Design the housing from which a drone's camera turns, 120 a year. Its datum is the pan axis at the rim, where a 45 mm square lid with bevelled corners closes it with screws at ±17.5 mm. A circuit board's underside lies 3.5 mm below the rim, screwed down 16 mm to each side. Its USB-C socket, 9 x 3.2 mm, faces forward 5.1 mm below the rim, with a 2 mm status lamp above it. A plug of 8.6 x 3.6 mm enters from behind, 8 mm to the left and 5.6 mm below. The pan motor, 26 mm wide, hangs with its top 7.5 mm below, on three M2 screws on a 14 mm circle; the camera's leads pass its centre, and its own come out 6 mm behind that. A turning 2 mm pin, 4.9 mm to the left and 15.2 mm behind when centred, its tip 11.5 mm below, must stop after 150 degrees each way. A landing pulls with 14 N.

The openings face four ways and the loads are small, so PA12 powder printing suits this number.

Walls and floor are 1.6 mm. The motor needs more: its seat is 2.3 mm thick, so an M2 x 5 countersunk screw reaches 2.7 mm into the motor. The seat is sunk 3 mm into the floor inside a round collar, which stiffens it and lets the camera hang 3 mm higher. A 5 mm hole in the middle passes the leads, and a 3.4 mm hole beside it those of the motor itself.

Under the floor hangs a curved lug, 3.5 mm deep, between radii of 13.6 and 18 mm. Its two ends stop the pin at 150 degrees each way, and the pin's tip overlaps it by 2.5 mm. Posts carry the board and the lid's screws, which cut their own threads in 1.7 mm holes. The lamp sits so close to the rim that its opening is a notch.

CAD program (build123d, mm):

```python
"""Gimbal case. z = 0 is where the camera's axes cross, 65.5 mm below the rim; the front faces -y, and left is +x."""

import math
from build123d import *

LEAD = 0.3  # lead-in of bores and pins
PLAY = 0.3  # round printed pieces
M2_CLEAR = 2.4
M2_HEAD = 4.5
PILOT_22 = 1.7
YAW_RANGE = 150
CASE_W = 45
CASE_BOTTOM = 55
CASE_SEAM = 65.5
CASE_BEVEL = 4
CASE_SCREWS, CASE_BOSS = [(x, y) for y in (-17.5, 17.5) for x in (-17.5, 17.5)], 3.2
CARD_Z, CARD_T, CARD_SCREWS = CASE_BOTTOM + 7, 1.2, [(-16, 0), (16, 0)]
USB, STATUS_D = (9, 3.2, 6.5), 2  # USB-C receptacle; status lamp
GH = (10, 4.2)
GH_X = 8
GH_PLUG = (8.6, 6.4, 3.6)
YAW_MOTOR = (26, 13)
YAW_SINK = 3
YAW_WALL = 1.1
GIMBAL_PCD = 14
GIMBAL_BORE = 5
GIMBAL_GRIP = 2.3
GROOVE_W = 3.4
STATOR_LEAD = 6
HEAD_WALL = 1.6
STRUT_TOP = CASE_BOTTOM + YAW_SINK - YAW_MOTOR[1]  # the pan motor's lower face
STOP_D = 2
YAW_STOP_ANGLE = 72
YAW_LUG = (13.6, 18, 3.5)
UP, DOWN = (Align.CENTER, Align.CENTER, Align.MIN), (Align.CENTER, Align.CENTER, Align.MAX)
CUT = Mode.SUBTRACT


def outline(*corners):
    """A polygon; a corner given as (x, y, r) is rounded."""
    with BuildSketch() as sketch:
        Polygon(*[c[:2] for c in corners], align=None)
        for x, y, r in [c for c in corners if len(c) == 3]:
            fillet(sketch.vertices().sort_by_distance((x, y, 0))[0], r)
    return sketch.sketch


def prism(sketch, plane, start, end, mode=Mode.ADD):
    """Extrudes a sketch between two offsets from a plane."""
    extrude(plane.offset(start) * sketch, amount=end - start, dir=plane.z_dir, mode=mode)


def bore(places, d, depth, lead=LEAD):
    """Holes with a lead-in, down the -z of each place."""
    with Locations(*places):
        Cylinder(d / 2, depth, align=DOWN, mode=CUT)
        if lead:
            Cone(d / 2, d / 2 + lead, lead, align=DOWN, mode=CUT)


def facing(at, normal, x_dir=None):
    return Location(Plane(at, x_dir=x_dir, z_dir=normal))


def polar(r, angle):
    return r * math.cos(math.radians(angle)), r * math.sin(math.radians(angle))


GIMBAL_HOLES = [polar(GIMBAL_PCD / 2, 60 + 120 * k) for k in range(3)]  # on the motor's face, whose own +x points to the rear and stays free for its leads


def sink_d(thickness):
    """The mouth of a countersink that brings an M2 head to its grip."""
    return M2_HEAD + 2 * (thickness - GIMBAL_GRIP)


def motor_seat(face, thickness, stator=False):
    """Countersunk screw holes and the lead's bore for a gimbal motor, whose face lies on this place and whose body is above it."""
    bore([face * Pos(x, y, -thickness) * Rot(180, 0, 0) for x, y in GIMBAL_HOLES], M2_CLEAR, thickness, (sink_d(thickness) - M2_CLEAR) / 2)
    bore([face], GIMBAL_BORE, thickness, 0)
    if stator:
        bore([face * Pos(STATOR_LEAD, 0)], GROOVE_W, thickness, 0)


YAW_FACES = (facing((0, 0, CASE_BOTTOM + YAW_SINK), (0, 0, -1), (0, 1, 0)), facing((0, 0, STRUT_TOP), (0, 0, 1), (0, 1, 0)))
USB_Z, STATUS_Z, GH_Z = CARD_Z - USB[1] / 2, CARD_Z + CARD_T + STATUS_D / 2, CARD_Z - GH[1] / 2


def case_plan(inset=0):
    with BuildSketch() as plan:
        Rectangle(CASE_W - 2 * inset, CASE_W - 2 * inset)
        chamfer(plan.vertices(), CASE_BEVEL - 0.6 * inset)
    return plan.sketch


floor, seat, (lug_in, lug_out, lug_h) = CASE_BOTTOM + HEAD_WALL, YAW_MOTOR[0] / 2 + PLAY / 2, YAW_LUG
with BuildPart() as case:
    prism(case_plan(), Plane.XY, CASE_BOTTOM, CASE_SEAM)
    chamfer(case.edges().group_by(Axis.Z)[0], 0.8)
    prism(case_plan(HEAD_WALL), Plane.XY, floor, CASE_SEAM, CUT)
    with Locations(*[(x, y, floor) for x, y in CASE_SCREWS]):
        Cylinder(CASE_BOSS, CASE_SEAM - floor, align=UP)
    bore([(x, y, CASE_SEAM) for x, y in CASE_SCREWS], PILOT_22, 7)
    with Locations(*[(x, y, floor) for x, y in CARD_SCREWS]):
        Cylinder(2.6, CARD_Z - floor, align=UP)
    with Locations((0, 0, CASE_BOTTOM)):
        Cylinder(seat + YAW_WALL, YAW_SINK + GIMBAL_GRIP, align=UP)
    bore([facing((0, 0, CASE_BOTTOM), (0, 0, -1))], 2 * seat, YAW_SINK)
    bore([(x, y, CARD_Z) for x, y in CARD_SCREWS], PILOT_22, 6)
    motor_seat(YAW_FACES[0], GIMBAL_GRIP, stator=True)
    # the lug that the turning pin meets from either side
    spare = 180 - YAW_RANGE
    apex = STOP_D / 2 / math.sin(math.radians(spare))
    wedge = outline((apex, 0), *[(apex + x, y) for x, y in (polar(CASE_W / 2, -spare), polar(CASE_W / 2, spare))])
    with BuildSketch(Plane.XY.offset(CASE_BOTTOM)):
        Circle(lug_out)
        Circle(lug_in, mode=CUT)
        add(Rot(0, 0, YAW_STOP_ANGLE + 180) * wedge, mode=Mode.INTERSECT)
    extrude(amount=-lug_h)
    with BuildSketch(Plane.XZ.offset(CASE_W / 2)):
        with Locations((0, USB_Z)):
            SlotOverall(USB[0] + 2 * PLAY, USB[1] + 2 * PLAY)
        with Locations((0, CASE_SEAM)):
            SlotCenterToCenter(2 * (CASE_SEAM - STATUS_Z), STATUS_D + PLAY, rotation=90)
    extrude(amount=-HEAD_WALL, mode=CUT)
    with BuildSketch(Plane.XZ.offset(-CASE_W / 2)), Locations((GH_X, GH_Z)):  # for the gimbal's plug
        Rectangle(GH_PLUG[0] + 2 * PLAY, GH_PLUG[2] + 2 * PLAY)
    extrude(amount=HEAD_WALL, mode=CUT)

result = case.part
```
